- Houses the last joint of a robot arm and carries its camera. 200 a year.
- Datum: the mouth, on the joint's axis. Angles run from the side branch, anticlockwise seen from the cap.
- Gear: 80 mm across, seated at 44, with eight M3 screws on a 72 mm circle, the first at 42.5°. The 65 mm motor casing passes behind it; its leads pass at 20°.
- Cap: meets the housing on a plane tilted 22°, which rises toward the branch and crosses the axis at 98.
- Branch: axis at 59, face 65.5 from the joint's axis. It takes a 76 mm spigot, 9 mm deep, with twelve radial M3 screws 3.9 from the face and a 5 mm dowel toward the mouth. A silicone band, 8 mm wide, covers the screws in a seat 0.6 mm deep. Wires pass through.
- Camera bracket: 14 mm wide, at height 47.5 and 155°, seated 44 from the axis; two M4 screws 12 mm apart.
- Camera cable: M6 gland at height 61 and 180°.
- Load: 70 Nm peak through the branch.

A hollow tee with a branch, an inner ledge and a slanted rim suits a sand casting in A356, with a T-shaped core. Milling it from solid would remove most of the block. The cored wall is 4.5 mm, and a 10 mm radius blends branch into barrel, where the 70 Nm crosses.

The barrel swells from 87 mm at the mouth to 91 mm. Inside, a 7 mm ledge seats the gear and takes its M3 threads; a notch beside the casing lets the motor's leads past.

The camera bracket's height falls on this ledge, and 155° is midway between two gear screws. There the metal is 11 mm deep, enough for M4 threads that a 4.5 mm wall could not give. A milled groove, 14.1 mm wide, keeps the bracket from turning. The gland needs less, so it is tapped straight into the wall on a small spot face.

The part in CadQuery (millimetres):

```python
"""End housing: a cast tee, with a groove that seats the camera's bracket and a thread for its cable gland"""

import math
import cadquery as cq

CLEAR = {3: 3.4, 4: 4.5, 5: 5.5, 6: 6.6, 8: 9, 10: 11}  # ISO 273 medium
SINK = {3: 6.9, 4: 9.2, 5: 11.4, 6: 13.7, 8: 18.2}  # countersinks for ISO 10642
LEAD_IN = 0.5
BOARD_T = 1.6
WRIST_STEP, WRIST_BRANCH = 125, 65.5
GAP = 0.5  # between a housing and the link that it turns
CAST_WALL = 4.5


class CAP:
    wall, slant, recess = 2.5, 22, 3


BAND_SEAT = 0.6
BOARD_LIFT = 10
CAP_LIFT = 35


class SEAM_KEY:
    d, slot = 5, 5.1


SHIM = 1
LEAD_TURN = 20


class S:
    """One size of joint, with the levels of its stack."""

    d, belly, tip = 87, 91, 86
    axis, branch = WRIST_STEP - WRIST_BRANCH - GAP, WRIST_BRANCH
    blend, seam, band = 10, 39, 8
    spigot, socket = 76, 9
    seam_screw, seam_screw_z = (3, 10, 12), 3.9
    gear, gear_z, gear_pcd, gear_screw = 80, 36, 72, (3, 40, 8)
    ledge_t, notch = 7, (14, 5.5)
    plate_t, seal, bearing = 4, (30, 4), (20, 32, 7)
    stator, core, winding, casing_wall = 60, 17, 6, 2.5
    brake = (56, 14)

    seat = d - 2 * BAND_SEAT
    throat = spigot - 6
    casing = stator + 2 * casing_wall
    casing_z = gear_z + plate_t
    ledge_z = casing_z + plate_t
    bearing_z = gear_z + seal[1] + 1.5
    core_z = bearing_z + bearing[2] + 1.5
    core_end = core_z + core
    wall_z = core_end + winding + 2
    rear_bearing_z = wall_z - 2
    brake_z = rear_bearing_z + bearing[2] + SHIM + 1.5
    brake_end = brake_z + brake[1]
    board_z = brake_end + BOARD_LIFT
    top = board_z + BOARD_T + CAP_LIFT + CAP.wall + CAP.recess


class BRACKET:
    turn = 43  # from the camera round to its seat, between two gear screws
    seat, thick, high, half, screws, play = 44, 8, 14, 11, 6, 0.1


class GLAND:
    thread, z, seat, spot_face = 6, 61, 44.9, 12


class CAMERA:
    turn = 18


class Holes:
    """Places look out of the work; kind: plain, sunk or tapped (through)."""

    def __init__(self, places, d, depth, kind="plain"):
        self.places, self.d, self.depth, self.kind = places, d, depth, kind


def circle_of(count, pcd, z=0.0, start=None):
    """Places evenly round a bolt circle, half a step off the x axis unless a start is given."""
    start = 180 / count if start is None else start
    return [cq.Location((0, 0, 0), (0, 0, 1), start + 360 * k / count) * cq.Location((pcd / 2, 0, z)) for k in range(count)]


def flipped(places):
    return [p * cq.Location((0, 0, 0), (1, 0, 0), 180) for p in places]


def radial(count, d, z, start=None):
    return [p * cq.Location((0, 0, 0), (0, 1, 0), 90) for p in circle_of(count, d, z, start)]


def turned(points):
    """The solid through (diameter, z) points, revolved about z."""
    return cq.Workplane("XZ").polyline([(d / 2, z) for d, z in points]).close().revolve(360, (0, 0, 0), (0, 1, 0))


def hole_shape(d, depth, kind):
    """Sunk and tapped holes are named by their screw."""
    above = 0.05
    flank = [(d, above), (d, -depth)]
    if kind == "sunk":
        flank = [(SINK[d] + 2 * above, above), (CLEAR[d], (CLEAR[d] - SINK[d]) / 2), (CLEAR[d], -depth)]
    return turned([(0, above), *flank, (0, -depth)]).val()


def drill(work, *groups):
    """Cuts groups of holes into the work."""
    for holes in groups:
        hole = hole_shape(holes.d, holes.depth, holes.kind)
        work = work.cut(cq.Compound.makeCompound([hole.moved(p) for p in holes.places]))
    return work


def branch_of(j):
    """The face of a housing's branch, z looking out of it."""
    return cq.Location((j.branch, 0, j.axis)) * cq.Location((0, 0, 0), (0, 1, 0), 90)


def seam_plane(j):
    """The slanted cut between a housing and its cap."""
    slant = math.radians(CAP.slant)
    return cq.Plane(origin=(0, 0, j.axis + j.seam), xDir=(math.cos(slant), 0, math.sin(slant)), normal=(-math.sin(slant), 0, math.cos(slant)))


def barrel(j, inset=0.0, z0=0.0):
    """The slightly bellied barrel that a housing and its cap share."""
    z1 = j.top
    flank = cq.Edge.makeThreePointArc(cq.Vector(-j.d / 2, 0, 0), cq.Vector(-j.belly / 2, j.axis, 0), cq.Vector(-j.tip / 2, j.top, 0))
    centre, radius = flank.arcCenter(), flank.radius() - inset
    on_flank = [(centre.x - math.sqrt(radius**2 - (z - centre.y) ** 2), z) for z in (z0, (z0 + z1) / 2, z1)]
    return (
        cq.Workplane("XZ")
        .moveTo(*on_flank[0])
        .threePointArc(on_flank[1], on_flank[2])
        .lineTo(0, z1)
        .lineTo(0, z0)
        .close()
        .revolve(360, (0, 0, 0), (0, 1, 0))
    )


def tee_skin(j, branch_d):
    """Barrel and branch, blended into one another."""
    branch = cq.Workplane(cq.Plane(branch_of(j))).circle(branch_d / 2).extrude(-j.branch)
    return barrel(j).union(branch).edges("%BSPLINE").fillet(j.blend)


def seam_holes(j, face):
    thread, _, count = j.seam_screw
    return Holes([face * p for p in radial(count, j.seat, -j.seam_screw_z)], thread, (j.seat - j.spigot) / 2 + 0.5, "sunk")


def key_slot(j):
    depth = j.seam_screw_z + SEAM_KEY.d / 2 + LEAD_IN
    return (
        cq.Workplane()
        .box((j.d - j.spigot) / 2 + 1, SEAM_KEY.slot, depth, centered=(False, True, False))
        .translate((j.spigot / 2 - 1, 0, -depth))
    )


def cut_socket(work, j, face):
    """The bore for a spigot, the seat of the seam band, and the key's slot and the ring of screws under the band."""
    bore = turned([(0, 0), (j.spigot + 2 * LEAD_IN, 0), (j.spigot, -LEAD_IN), (j.spigot, -j.socket), (0, -j.socket)])
    band = turned([(j.seat, -j.band), (j.d + 2, -j.band), (j.d + 2, 0), (j.seat, 0)])
    for cutter in (bore, band, key_slot(j)):
        work = work.cut(cq.Workplane(obj=cutter.val().moved(face)))
    return drill(work, seam_holes(j, face))


def housing_room(j):
    """The cored room behind the ledge, the passage round the gear's wall into the branch, and the notch that lets the motor's leads past the ledge."""
    behind = j.ledge_z + j.ledge_t
    passage = (
        cq.Workplane(cq.Plane(branch_of(j)))
        .workplane(offset=1)
        .circle(j.throat / 2)
        .extrude(j.throat / 4 - j.branch)
        .cut(cq.Workplane().circle(j.gear / 2 + 3).extrude(behind))
    )
    notch = (
        cq.Workplane(origin=(0, 0, j.ledge_z - 4))
        .center(j.casing / 2 + j.notch[1] - j.notch[0] / 2, 0)
        .circle(j.notch[0] / 2)
        .extrude(j.ledge_t + 5)
        .rotate((0, 0, 0), (0, 0, 1), LEAD_TURN)
    )
    return passage.union(barrel(j, CAST_WALL, behind)).union(notch)


def gear_screw_places(j, z):
    """The notch for the motor's leads lies midway between two of them."""
    return flipped(circle_of(j.gear_screw[2], j.gear_pcd, z, LEAD_TURN + 180 / j.gear_screw[2]))


def ledge_holes(j):
    return Holes(gear_screw_places(j, j.ledge_z), j.gear_screw[0], j.ledge_t, "tapped")


def housing_bore(j):
    ledge_bore, end = j.casing + 1, j.ledge_z + j.ledge_t + 1 - LEAD_IN
    return turned([
        (0, 0),
        (j.gear + 2 * LEAD_IN, 0),
        (j.gear, LEAD_IN),
        (j.gear, j.ledge_z),
        (ledge_bore + 2 * LEAD_IN, j.ledge_z),
        (ledge_bore, j.ledge_z + LEAD_IN),
        (ledge_bore, end),
        (0, end),
    ])


def make_housing(j):
    above_seam = cq.Workplane(seam_plane(j)).rect(4 * j.d, 4 * j.d).extrude(2 * j.d)
    housing = tee_skin(j, j.d).cut(above_seam).cut(housing_room(j)).cut(housing_bore(j))
    housing = cut_socket(housing, j, branch_of(j))
    return drill(housing, ledge_holes(j))


BRACKET_Z = S.ledge_z + S.ledge_t / 2  # level with the housing's ledge, which takes the threads
BRACKET_SEAT = radial(1, 2 * BRACKET.seat, BRACKET_Z, 180 + CAMERA.turn - BRACKET.turn)[0]
BRACKET_SCREWS = (-BRACKET.screws, BRACKET.screws)
GLAND_SEAT = radial(1, 2 * GLAND.seat, GLAND.z, 180)[0]
GLAND_SPOT_FACE = Holes([GLAND_SEAT * cq.Location((0, 0, 1))], GLAND.spot_face, 1)
END_HOUSING_HOLES = (
    Holes([BRACKET_SEAT * cq.Location((0, y, 0)) for y in BRACKET_SCREWS], 4, BRACKET.seat - S.casing / 2 + 1, "tapped"),
    Holes([GLAND_SEAT], GLAND.thread, CAST_WALL, "tapped"),
)

groove = cq.Workplane().box(BRACKET.high + BRACKET.play, 4 * BRACKET.half, BRACKET.thick, centered=(True, True, False))
housing = make_housing(S).cut(cq.Workplane(obj=groove.val().moved(BRACKET_SEAT)))
housing = drill(housing, GLAND_SPOT_FACE, *END_HOUSING_HOLES)

result = housing
```
